Grip on desks and hard floors is this part's job, on a 520 g indoor toy robot with two driven wheels. The wheel offers a seat 111 mm in diameter and 9 mm wide between flanges of 113.8 mm, with six 5 mm holes through its 1.3 mm wall at −9° and every 60° from the wheel's mark; the flanges are notched by thirty slanting tread grooves a side, 12° apart, from 7.8° on one side and 13.8° on the other. The outside must be 115 mm to set the axle's height, each wheel drives with up to 0.12 N m before it slips, and a year's robots take 100.

Grip asks for real rubber, and a band this simple needs only a small two-plate mould, which 100 pieces a year can bear. I use natural rubber, pressed and cured.

The seat and the outside diameter leave a band 2 mm thick. It stands 0.6 mm proud of the flanges, so they stay off the floor. To go on, it stretches over a flange: 113.8 / 111 is 2.5%, which rubber takes easily. Six studs, 4.6 mm across and 0.7 mm high, drop into the wheel's holes and key the band against creeping round; glue holds the rest.

The tread carries on the flanges' notches as thirty grooves a side. They are 0.9 mm deep and leave 1.1 mm of rubber. The mould parts on the middle of the tread, which the grooves pass by about 1 mm; the soft band strips out of them. The outer edges are chamfered 0.5 mm.

CAD program (FreeCAD, mm):

```python
"""Tyre. A band between the rim's flanges, with the tread outside and studs inside."""

import math
import FreeCAD as App
import Part
from FreeCAD import Vector

WHEEL_D = 115
WHEEL_W = 11.5
SHOULDER_W = 1.25
TYRE_W, TYRE_T, TYRE_EDGE = WHEEL_W - 2 * SHOULDER_W, 2, 0.5
SEAT_R = WHEEL_D / 2 - TYRE_T
STUDS, STUD_D, STUD_START = 6, 5, -9  # the wheel's holes under the tyre; the studs that key into them are thinner by PLAY
TREADS, TREAD_DEPTH, TREAD_START = 30, 0.9, 7.8
TREAD = [(-0.5, -3.6), (5.6, -0.2), (6.7, 1.7), (5.6, 3.3), (-0.5, -0.1)]  # in from the side, along the tread
PLAY = 0.4


def polar(r, angle):
    return Vector(r * math.cos(math.radians(angle)), r * math.sin(math.radians(angle)), 0)


def tread_grooves():
    """What the grooves take from the tyre and from the rim's flanges."""
    grooves = []
    for side in (-1, 1):
        for k in range(TREADS):
            way = polar(1, TREAD_START + (k + (side < 0) / 2) * 360 / TREADS)
            along = Vector(-way.y, way.x, 0)
            floor = way * (WHEEL_D / 2 - TREAD_DEPTH)
            points = [floor + along * t + Vector(0, 0, side * (WHEEL_W / 2 - a)) for a, t in TREAD]
            face = Part.Face(Part.makePolygon(points + points[:1]))
            grooves.append(face.extrude(way * (2 * TREAD_DEPTH)))
    return grooves


def stud_places():
    """Placements on the tyre's seat that look outward."""
    ways = [polar(1, STUD_START + k * 360 / STUDS) for k in range(STUDS)]
    return [App.Placement(way * SEAT_R, App.Rotation(Vector(0, 0, 1), way)) for way in ways]


r, half = WHEEL_D / 2, TYRE_W / 2
axis = Vector(0, 0, 1)

# each bevel is turned so that its seam falls in a groove
low = Part.makeCone(r - TYRE_EDGE, r, TYRE_EDGE, Vector(0, 0, -half))
low = low.rotated(Vector(0, 0, 0), axis, TREAD_START + 180 / TREADS)
high = Part.makeCone(r, r - TYRE_EDGE, TYRE_EDGE, Vector(0, 0, half - TYRE_EDGE))
high = high.rotated(Vector(0, 0, 0), axis, TREAD_START)
band = Part.makeCylinder(r, TYRE_W - 2 * TYRE_EDGE, Vector(0, 0, TYRE_EDGE - half))

tyre = band.multiFuse([low, high])
tyre = tyre.cut(Part.makeCylinder(SEAT_R, TYRE_W, Vector(0, 0, -half)))
tyre = tyre.cut(tread_grooves())

stud_h = TYRE_T / 2 + PLAY
stud = Part.makeCylinder((STUD_D - PLAY) / 2, stud_h, Vector(0, 0, -stud_h / 2))
tyre = tyre.multiFuse([stud.transformed(place.toMatrix()) for place in stud_places()])

result = tyre
Part.show(result)
```
